Users of our gripper may add an M8 proximity switch under each jaw, and something has to hold it. Heights here are from the underside of the body's overhang, where the switch goes in.
- Seat in the body: 10 mm bore, 11.2 deep, then 9.2 through to the jaws' guide floor at 12.
- The switch is threaded M8 x 1 and flush. Its face must stop 0.5 below that floor without measuring, and nothing may rise above the floor.
- An M4 set screw from the side, at height 8, does the clamping.
- The switch's thread must not be damaged.
- The holder must stay in place with the screw slack and no switch fitted.
- Two per gripper, 1,600 a year.

Acetal is soft enough to grip a thread without marking it, and springy enough to let go again. The bush is turned from rod, then slit.

Outside it is 10.06, a light press in the 10 mm seat. The slit is 1 wide, on one side only, and stops 3 above the mouth. The whole ring left there keeps the press fit when the screw is slack, while the slit part above closes on the switch when the screw pushes at height 8.

The bore is 8.1. At the top a lip 0.4 thick, open 6 across, stops the switch. The bush ends at 11.9, just under the guide floor, so the switch's face comes to 11.5, the 0.5 asked for. Its last 0.7 is reduced to 9.1 to enter the smaller hole.

The part in build123d (millimetres):

```python
"""Switch bush."""

from build123d import *

LEAD = 0.3  # lead-in of bores and seats
STEP_H = 20
GUIDE_Z = 32
BUSH_SUNK = 0.1  # the bush ends this far under the guide's floor
BUSH_SEAT_D = 10
BUSH_L, BUSH_PRESS, BUSH_BORE = 11.2, 0.06, 8.1
BUSH_SLIT, BUSH_RING_L = 1, 3  # the unslit ring at its mouth holds it in its seat
BUSH_NOSE_D = 9.1
BUSH_TOP = GUIDE_Z - BUSH_SUNK - STEP_H
BUSH_LIP_D, BUSH_LIP_T = 6, 0.4  # the switch is pushed in up to this lip, 0.5 under the guide's floor
UP = (Align.CENTER, Align.CENTER, Align.MIN)
DOWN = (Align.CENTER, Align.CENTER, Align.MAX)


def from_below(z, spots):
    return [Location((x, y, z), (180, 0, 0)) for x, y in spots]


def plain_hole(d, deep, lead=LEAD):
    Hole(d / 2, deep)
    Cone(d / 2, d / 2 + lead, lead, align=DOWN, mode=Mode.SUBTRACT)


with BuildPart() as bush:
    Cylinder((BUSH_SEAT_D + BUSH_PRESS) / 2, BUSH_L, align=UP)
    Cylinder(BUSH_NOSE_D / 2, BUSH_TOP, align=UP)
    rims = bush.edges().filter_by(GeomType.CIRCLE).sort_by(Axis.Z)
    chamfer([rims[0], rims[-1]], LEAD)
    with Locations(from_below(0, [(0, 0)])):
        plain_hole(BUSH_BORE, BUSH_TOP - BUSH_LIP_T)
        Hole(BUSH_LIP_D / 2)
    with BuildSketch(Plane.YZ):
        SlotCenterPoint((0, BUSH_TOP), (0, BUSH_RING_L + BUSH_SLIT / 2), BUSH_SLIT)
    extrude(amount=BUSH_SEAT_D, mode=Mode.SUBTRACT)

result = bush.part
```
